- Holds an exoskeleton's left hip motor on its side arm.
- Datum: hip axis; x up the housing's neck, y forward, z outward from the motor's seat, in mm.
- Motor: 45.94 spigot, 1.7 long, pointing inboard; a 42 mm bearing ring stands 0.3 beyond it and must be kept in. Six M3 screws at radius 37.7: ±35°, ±90°, ±150°.
- A 37 mm ring turns in the middle. A crank sweeps past at z = -4.8.
- Arm clamp, on the motor's side: M4 at (106.7, -28.6), (115.1, -39.7); 2.5 mm dowels at (90.1, -32.3), (114.8, -13.6).
- Stop block, inboard: 4 mm dowels at (6.5, -28), (26.5, 11.2); M3 at (23.2, -11.8). It takes 667 N.
- Support post, inboard: M4 at (54, 0).
- Housing screws, 2.9 mm: (78, ±15), (134, 0).
- Angle sensor 4.5 wide, 2 thick, from x = 21.5 on y = 0, with its lead.
- 18 N m. 500 a year.

All the interfaces lie on two parallel faces, so this is a plate, milled from 4 mm 7075. That leaves 0.8 mm to the crank. The six motor screws share 18 N m at 37.7 mm radius, 80 N each, and are countersunk inboard so that no head stands in the crank's way.

A 46 mm recess, 2 mm deep, centres the spigot. The 38.5 mm bore behind it leaves a lip that lies against the proud bearing ring and still clears the turning 37 mm ring by 0.75 mm.

Round the motor the plate is an 84 mm disc. A tapering neck carries the post and housing screws, and an ear follows the clamp. Three slots in the neck and three arcs in the disc take out weight. The sensor lies in a groove 5 mm wide and 2.2 mm deep, which leads its cable to the first slot.

The part in CadQuery (millimetres):

```python
"""Drive carrier left. Here z = 0 is the middle of the plate, 2 mm inboard of the motor's seat."""

import math
import cadquery as cq

FRAME_TILT, POD_LEAN = 25, 12
FRAME_UP = 68
STANDING = -6  # the crank's angle when the wearer stands
HIP_RANGE = (-40, 130)
LEAD = 0.3
PINCH = 0.02
CLEAR = {2: 2.2, 3: 3.4, 4: 4.2, 5: 5.2}
SINK_D = 6.8  # ISO 10642 M3
HUB_D = 46
FIXING_R = 37.7
FIXING_ANGLES = (35, 90, 150, -150, -90, -35)  # uneven, so that hub and housing fit one way only
SHELL_SCREWS = [(78, 15), (78, -15), (134, 0)]
STEADY_X = 54
PLATE_T, PLATE_D, PLATE_BORE = 4, 84, 38.5
PLATE_NECK = [(20, 30), (82, 20.5), (104, 10), (141, 7)]
PLATE_WINDOWS = [(40, 26, 12, 90), (79, 34, 18, 0), (114, 28, 8, 0)]  # middle, length, width, angle
PLATE_VENTS, PLATE_VENT = (120, 180, 240), (26, 12)  # degrees long, width
STOP_PIN = (4, 10)
STOP_DOWELS = [(18.5, 22), (18.5, -22)]
STOP_SCREW = (26, 0)
SENSOR_GROOVE = (5, 2.2)
CLAMP_BACK = 75
CLAMP_L = 34
CLAMP_WIDE = 39
CLAMP_NARROW = 30
CLAMP_WAIST = 25
CLAMP_BLEND = 60
CLAMP_SCREWS, CLAMP_DOWELS, CLAMP_DOWEL = [(12, 0), (26, 0)], [(5, 15.5), (5, -15.5)], (2.5, 8)


def polar(radius, angle):
    return radius * math.cos(math.radians(angle)), radius * math.sin(math.radians(angle))


def rounded(corners):
    """A polygon whose corners (x, y, radius) are rounded."""
    points = [c[:2] for c in corners]
    shape = cq.Sketch().polygon(points + points[:1])
    for x, y, radius in corners:
        if radius:
            shape = shape.vertices(cq.selectors.NearestToPointSelector((x, y, 0))).fillet(radius).reset()
    return shape


def drill(places, d, start, end):
    """Cutters for holes along z between two heights."""
    return cq.Workplane("XY", origin=(0, 0, start)).pushPoints(places).circle(d / 2).extrude(end - start)


def sink(places, d, face, way):
    """Cutters for 90 degree countersinks of diameter d in a face that looks up (1) or down (-1)."""
    cone = cq.Solid.makeCone(d / 2, 0.5, d / 2 - 0.5, dir=cq.Vector(0, 0, -way))
    return cq.Workplane("XY", origin=(0, 0, face)).pushPoints(places).eachpoint(lambda loc: cone.moved(loc))


def turn(angle):
    return cq.Location((0, 0, 0), (0, 0, 1), angle)


def moved(place, points):
    return [(place * cq.Location((x, y, 0))).toTuple()[0][:2] for x, y in points]


FIXINGS = [polar(FIXING_R, a) for a in FIXING_ANGLES]
ARM_ANGLE = 90 - FRAME_TILT - POD_LEAN
STOP_ANGLE = STANDING - POD_LEAN + sum(HIP_RANGE) / 2  # opposite the middle of the crank's swing
STOPS, STOP_THREADS = moved(turn(STOP_ANGLE), STOP_DOWELS), moved(turn(STOP_ANGLE), [STOP_SCREW])


def on_clamp(places):
    return moved(turn(ARM_ANGLE) * cq.Location((CLAMP_BACK, -FRAME_UP, 0)), places)


def carrier_blank():
    (x0, y0), (x1, y1), (x2, y2), (x3, y3) = PLATE_NECK
    flank = [(0, CLAMP_WIDE / 2), (CLAMP_WAIST, CLAMP_NARROW / 2), (CLAMP_L, CLAMP_NARROW / 2)]
    low, low_waist, low_end, high, high_waist, high_end = on_clamp(flank + [(x, -y) for x, y in flank])
    root_x = low[0] + (low[0] - low_waist[0]) * (low[1] - y1) / (low_waist[1] - low[1])
    neck = rounded([(x0, -y0, 0), (x1, -y1, 8), (x2, -y2, 20), (x3, -y3, 6), (x3, y3, 6), (*high, 3.5), (*high_waist, CLAMP_BLEND), (*high_end, 1),
                    (*low_end, 1), (*low_waist, CLAMP_BLEND), (root_x, y1, 5), (x0, y0, 0)])
    bottom = (0, 0, -PLATE_T / 2)
    return (
        cq.Workplane("XY", origin=bottom)
        .circle(PLATE_D / 2)
        .extrude(PLATE_T)
        .union(cq.Workplane("XY", origin=bottom).placeSketch(neck).extrude(PLATE_T))
        .edges("|Z")
        .filter(lambda e: abs(math.hypot(e.Center().x, e.Center().y) - PLATE_D / 2) < 0.01)
        .fillet(12)
    )


def carrier_vent():
    """Cutter for one vent, with its middle on +x."""
    span, width = PLATE_VENT
    middle = (HUB_D + PLATE_D) / 4
    inner, outer = middle - width / 2, middle + width / 2
    return (
        cq.Workplane("XY", origin=(0, 0, -PLATE_T / 2))
        .moveTo(*polar(outer, -span / 2))
        .threePointArc((outer, 0), polar(outer, span / 2))
        .tangentArcPoint(polar(inner, span / 2), relative=False)
        .threePointArc((inner, 0), polar(inner, -span / 2))
        .tangentArcPoint(polar(outer, -span / 2), relative=False)
        .close()
        .extrude(PLATE_T)
    )


def make_drive_carrier_right():
    """Carries the actuator on the side arm; its lip keeps the output bearing in."""
    face = PLATE_T / 2
    plate = carrier_blank()
    for x, length, width, angle in PLATE_WINDOWS:
        plate = plate.cut(cq.Workplane("XY", origin=(x, 0, -face)).slot2D(length, width, angle).extrude(PLATE_T))
    for angle in PLATE_VENTS:
        plate = plate.cut(carrier_vent().rotate((0, 0, 0), (0, 0, 1), angle))
    plate = plate.cut(drill([(0, 0)], PLATE_BORE, -face, face)).cut(drill([(0, 0)], HUB_D, 0, face))
    plate = plate.faces(">Z").edges("%CIRCLE").filter(lambda e: abs(e.radius() - HUB_D / 2) < 0.01).chamfer(LEAD)
    groove_w, groove_h = SENSOR_GROOVE
    return (
        plate
        .cut(drill(FIXINGS + SHELL_SCREWS, CLEAR[3], -face, face))
        .cut(sink(FIXINGS, SINK_D, -face, -1))
        .cut(drill(STOPS, STOP_PIN[0] - PINCH, -face, face))
        .cut(sink(STOPS, STOP_PIN[0] + 2 * LEAD, -face, -1))
        .cut(drill(STOP_THREADS, 3, -face, face))
        # for the angle sensor and its lead
        .cut(cq.Workplane("XY", origin=(0, 0, -face)).box(PLATE_WINDOWS[0][0], groove_w, groove_h, centered=(False, True, False)))
        .cut(drill([*on_clamp(CLAMP_SCREWS), (STEADY_X, 0)], 4, -face, face))
        .cut(drill(on_clamp(CLAMP_DOWELS), CLAMP_DOWEL[0] - PINCH, -face, face))
        .cut(sink(on_clamp(CLAMP_DOWELS), CLAMP_DOWEL[0] + 2 * LEAD, face, 1))
    )


piece = make_drive_carrier_right()

result = piece.mirror("XZ")
```
